Three round flange joints in a mist collector's blower stack must keep air and oil in their place, with up to 2.3 kPa across them. Each joint has a flange 480 mm across on one side and a larger plate on the other, drawn together by eight M10 bolts on a 440 mm circle. The widest opening is 384 mm. In one joint a thin ring, 376 mm across, lies within the gap and can shift 3.5 mm each way. The stack is laid out for a gap of 2.5 mm between bolted faces, which are painted, welded plates and not machined. The joints also carry the weight and vibration of an 84 kg motor unit. One piece should suit all three, 360 a year.

The joint needs rubber that resists oil and is firm enough to carry a motor, so nitrile sheet and not foam. Free thickness is 3 mm. Bolted to 2.5 mm it is squeezed by 17%, which takes up the unevenness of welded flanges.

The ring is 480 mm outside, flush with the flanges, and 400 mm inside. Before it is bolted, that keeps its edge 8 mm back from the widest opening and leaves 8.5 mm beside the thin ring when it is fully shifted. It needs this room: rubber keeps its volume, so at 2.5 mm the 40 mm wide ring spreads to 48 mm, about 4 mm at each edge. The bolted edge then stays about 4 mm back from the opening and 4.5 mm from the shifted ring. With a 390 mm bore the ring would spread by about 4.5 mm at each edge, hang 1.5 mm into the air stream and stop the thin ring 1 mm short of its full shift. Eight 11 mm holes clear the bolts, with 14.5 mm of rubber between them and the bore to seal the inner side, as much as on the outer side.

A steel-rule die cuts bore, rim and holes at once, and the same die serves all three joints.

CAD program (CadQuery, mm):

```python
"""Spool gasket. Seals each of the three round joints, from the roof up to the motor plate."""

import cadquery as cq

RING_D = 480
RING_CIRCLE = 440
RING_BOLTS = 8
GASKET_BORE = 400  # bolting spreads the edge inward by 4, which leaves it 4 back from the widest opening
FLANGE_GASKET_T = 3
CLEAR = {3: 3.4, 4: 4.5, 5: 5.5, 6: 6.6, 8: 9, 10: 11}

bore = GASKET_BORE
t = FLANGE_GASKET_T

result = (
    cq.Workplane("XY")
    .circle(RING_D / 2)
    .circle(bore / 2)
    .extrude(t)
    .polarArray(RING_CIRCLE / 2, 0, 360, RING_BOLTS)
    .circle(CLEAR[10] / 2)
    .cutThruAll()
)
```
